Four short arms carry the two track frames of a 245 kg robot. At 100 robots that makes 400 arms a year.

Distances are out from the hull's face. A steel flange ends at 8 mm, and the arm starts there. A 12 mm hole through the flange, on the arm's axis, vents the arm. A steel beam, 40 mm wide and centred at 110 mm, runs lengthwise under the arm. A 2 mm cap covers the arm's tip and has to end flush with the beam's outer side, at 130 mm.

Worst loads at 110 mm: 2.94 kN upward, with the robot on a front axle that stands ahead of the arm, and at the same time 1.65 kN fore and aft from the track.

The flange's bolts sit 36 mm to each side of the arm's middle, and a 24 mm socket has to reach them past the arm. Mud, rain and disinfectant get everywhere.

The arm bends in two directions at once, so a square closed section suits it better than a flat or an angle. The bolts' sockets leave 72 - 24 = 48 mm for its width. I take standard 40 × 40 × 2 tube, which leaves 4 mm on each side.

The load acts 102 mm from the flange. Upward that gives 2,940 × 102 = 300 N m, and fore and aft 168 N m. With a section modulus of about 3,480 mm³ the stresses are 86 and 48 MPa, together 134 MPa at a corner. S235 yields at 235 MPa, and it welds readily to flange, beam and cap.

The length follows from the neighbours: from 8 to 128 mm, so 120 mm. Both ends are square saw cuts, with no holes or notches, because the flat underside simply lies on the beam's top, and the flange's hole lets hot air out during welding and baking. It is powder coated once the frame is welded.

CAD program (build123d, mm):

```python
"""Outrigger. z = 0 is its end on the flange, 8 mm out from the hull's face, and z points outward.

HALF (the hull's face) and TRACK_Y (the beam's middle) are measured from the robot's middle.
"""

from functools import cache
from build123d import *

HALF = 230
TRACK_Y = 340
TUBE, TUBE_WALL, TUBE_R, CAP_T = 40, 2, 4, 2
FLANGE = (100, 80, 8)
CUT = Mode.SUBTRACT


def tube(width, height, wall, radius):
    with BuildSketch() as section:
        RectangleRounded(width, height, radius)
        RectangleRounded(width - 2 * wall, height - 2 * wall, radius - wall, mode=CUT)
    return section.sketch


OUTRIGGER_L = TRACK_Y + TUBE / 2 - CAP_T - HALF - FLANGE[2]


@cache
def make_outrigger():
    with BuildPart() as outrigger:
        extrude(tube(TUBE, TUBE, TUBE_WALL, TUBE_R), OUTRIGGER_L)
    return outrigger.part


result = make_outrigger()
```
